When no communication module is fitted, the opening to its socket has to be closed. Electricians remove the closure by hand, from behind and without tools, at the bottom of a narrow bay. We need 20,000 a year.

Datum: centre of the opening on the bay's floor, z out toward the user; mm.

- Opening 8 wide (x) by 17 high (y), through a floor 2 thick.
- Socket behind it, 5.1 x 12.7, centred, with its top at z -2.4; it must not be touched.
- Circuit board at z -10.9.
- Bay about 26 wide and 40.5 deep; nothing may stand out of it.
- Must stay in place in a vibrating cabinet and come out with a straight pull.
- Mains instrument, up to 60 °C.

The floor is only 2 mm thick, too short for a springy leg. I therefore raise the cover's top to 7 mm and hang the legs from there. Each leg is 1.2 thick and flexes over 8.45 mm. Its detent overlaps the opening's edge by 0.4, so the strain is 1.5 x 1.2 x 0.4 / 8.45² = 1%. With legs starting at the floor it would be about 10%.

The detents are ramped on both sides: they click in, and a pull draws them out. The legs run down the two short ends of the opening, where they clear the socket by about 0.9 mm.

Two side walls stand on the floor and stop the cover, which overlaps the opening by 2 mm all round. A grip of 10 x 1.4 rises 16 above the top, to z 23, where fingers reach it and it stays inside the bay. It is injection moulded in PC-ABS V0, with a slide over each detent.

CAD program (build123d, mm):

```python
"""Expansion cover. Stands on the bay's floor at z = 0; a pull on its grip draws the ramped detents of its two legs out of the hatch."""

from build123d import *

WALL = 2
DRAFT = 0.5
PLAY = 0.2
HATCH = (8, 17)
COVER_H, COVER_WALL, COVER_GRIP, DETENT = 7, 1.2, (10, 1.4, 16), (0.5, 0.65)


def deep(z):
    return Plane.XY.offset(z)


def facing_front(z):
    """A plane at height z that extrudes toward -z; its y points to -y."""
    return Plane((0, 0, z), x_dir=(1, 0, 0), z_dir=(0, 0, -1))


def grown(size, by):
    return size[0] + 2 * by, size[1] + 2 * by


width, length = grown(HATCH, 2)
leg = HATCH[1] / 2 - 0.1
with BuildPart() as cover:
    with BuildSketch(facing_front(COVER_H)):
        Rectangle(width, length)
    extrude(amount=COVER_WALL)
    with BuildSketch(facing_front(COVER_H - COVER_WALL)), GridLocations(width - COVER_WALL, 0, 2, 1):
        Rectangle(COVER_WALL, length)
    extrude(amount=COVER_H - COVER_WALL, taper=DRAFT)
    with BuildSketch(facing_front(COVER_H - COVER_WALL)), GridLocations(0, 2 * leg - COVER_WALL, 1, 2):
        Rectangle(HATCH[0] - 2 * PLAY, COVER_WALL)
    extrude(amount=COVER_H - COVER_WALL + 2 * WALL, taper=DRAFT)
    with BuildSketch(Plane.YZ):
        with Locations((leg, -WALL)):
            Polygon((-0.3, 0.5), (-0.3, -WALL), (DETENT[0], -DETENT[1] - PLAY), (DETENT[0], -DETENT[1]), align=None)
        mirror(about=Plane.YZ)
    extrude(amount=HATCH[0] / 2 - 1, both=True)
    with BuildSketch(deep(COVER_H)):
        RectangleRounded(*COVER_GRIP[:2], 0.5)
    extrude(amount=COVER_GRIP[2], taper=DRAFT)

result = cover.part
```
